When a walking robot falls forward, its knees and shins can hit the desk, and this part shields the servos there. The knee shaft is the origin, x runs along the knee servo toward its tail, and y runs toward the ankle. Two side plates, 40.5 mm apart inside and 43.5 mm outside, have front edges at x 37 and M2 holes at x 33.3, y 0 and 19. The knee servo's tail ends at x 30, and its exposed flank is at y −10. The ankle servo begins at y 27, with its front at x 37. Discs 20 mm across turn on the knee shaft, in cut-outs of the plates and outside them. The ankle shaft is at y 57, and its joint must stay free. 2,000 are used a year, and the part rides on a swinging leg, so it should be light.

Light cover and short reach point to thin sheet: 1 mm aluminium 5052-H32, laser-cut and bent three times.

The front is 43.5 mm wide above and below its two tabs, so there it also covers the edges of the side plates; at the tabs and their notches, from y −5.5 to 24.5, these edges stay bare. It narrows to a point at y 51.5, short of the ankle shaft. At the top it folds back over the knee servo's flank as a kneecap. This reaches to x 5 at its sides and is notched to x 13 in the middle; its corners stay about 1 mm outside the knee discs.

Two tabs go between the side plates and take two screws each. They run from y −4 to 23, which leaves 4 mm to the ankle servo, and stop 0.3 mm short of the knee servo's tail. Relief notches at the tab roots keep the front flat. The kneecap is bent first, then the tabs, which are drilled afterwards. Two chevron slots decorate the front.

The model, in build123d:

```python
"""Shin armour. Shield with a notched kneecap and two chevrons; two tabs go between the shin plates."""

from build123d import *

SHEET = 1.5
SKIN = 1
SKIN_BEND = 2 * SKIN
M2_CLEAR = 2.2
SERVO_TAIL = 30
SERVO_HALF = 10
HORN_SIDE, IDLER_SIDE = 19.25, 21.25  # the case's two faces from the middle of the joint
CASE_HALF = (HORN_SIDE + IDLER_SIDE) / 2
ANKLE_AT = (27, 57)
SHIN_FRONT = ANKLE_AT[0] + SERVO_HALF
ARMOUR_HOLES = [(33.3, 0), (33.3, 19)]
ARMOUR_TAB, ARMOUR_HEM, ARMOUR_POINT, KNEECAP_EDGE, KNEECAP_NOTCH = (-4, 23), 41, 51.5, 5, 13
ARMOUR_CHEVRONS, ARMOUR_CHEVRON = (30.3, 39.6), (12.8, 11.5, 3.2)


def outline(*corners):
    """A closed outline; a corner's third number is its radius."""
    with BuildSketch() as sketch:
        Polygon(*[corner[:2] for corner in corners], align=None)
        for x, y, *radius in corners:
            if radius:
                fillet(sketch.vertices().sort_by_distance((x, y, 0))[0], radius[0])
    return sketch.sketch


def both_sides(*corners):
    """An outline that is symmetric about x = 0, from the corners of its +x half."""
    return outline(*corners, *[(-x, *rest) for x, *rest in reversed(corners) if x])


def chevron(tip, half, rise, thick):
    """A V-shaped slot, symmetric about x = 0, whose legs start at y = tip and end at y = tip + rise."""
    return both_sides((0, tip), (half, tip + rise), (half, tip + rise + thick), (0, tip + thick))


def bend(plane, start, end, angle, thick, radius=None):
    """Bends on the edge from start to end of a face that stands on plane, outward to the edge's left; a positive angle folds
    toward the plane's normal. Gives the plane of the flange, with x along the edge and y = 0 where the bend ends."""
    a, b, up = plane.from_local_coords(start), plane.from_local_coords(end), plane.z_dir
    along, radius = (b - a).normalized(), radius or thick
    hinge = Axis(a + up * (thick + radius if angle > 0 else -radius), along if angle > 0 else -along)
    revolve(Face(Wire.make_polygon([a, b, b + up * thick, a + up * thick])), hinge, abs(angle))
    origin = Vertex(a + along * (plane.origin - a).dot(along)).rotate(hinge, abs(angle))
    turn = Axis((0, 0, 0), hinge.direction)
    return Plane(Vector(origin), along, up.rotate(turn, abs(angle)))


def holes(places, d):
    with BuildSketch() as sketch:
        with Locations(*places):
            Circle(d / 2)
    return sketch.sketch


front = Plane((SHIN_FRONT, 0, 0), (0, 0, -1), (1, 0, 0))
half, root, top = CASE_HALF + SHEET, CASE_HALF - SKIN_BEND, SKIN - SERVO_HALF
(upper, lower), relief = ARMOUR_TAB, root - 0.8
spread, rise, thick = ARMOUR_CHEVRON
with BuildPart() as armour:
    with BuildSketch(Plane.XY.offset(CASE_HALF - SKIN)):  # tab
        add(outline((SHIN_FRONT - SKIN, upper), (SHIN_FRONT - SKIN, lower), (SERVO_TAIL + 0.3, lower, 1), (SERVO_TAIL + 0.3, upper, 1)))
        add(holes(ARMOUR_HOLES, M2_CLEAR), mode=Mode.SUBTRACT)
    extrude(amount=SKIN)
    bend(front, (-root, upper), (-root, lower), -90, SKIN)
    mirror(about=Plane.XY)
    with BuildSketch(front):
        add(both_sides((half, top), (half, upper - 1.5), (relief, upper - 1.5, 0.7), (relief, upper, 0.7), (root, upper), (root, lower), (relief, lower, 0.7),
                       (relief, lower + 1.5, 0.7), (half, lower + 1.5), (half, ARMOUR_HEM, 1), (0, ARMOUR_POINT, 1)))
        for tip in ARMOUR_CHEVRONS:
            add(chevron(tip, spread, -rise, thick), mode=Mode.SUBTRACT)
    extrude(amount=SKIN)
    kneecap = bend(front, (half, top), (-half, top), -90, SKIN)
    with BuildSketch(kneecap):
        add(both_sides((half, 0), (half, SHIN_FRONT - SKIN - KNEECAP_EDGE, 0.5), (0, SHIN_FRONT - SKIN - KNEECAP_NOTCH, 1)))
    extrude(amount=SKIN)

result = armour.part
```
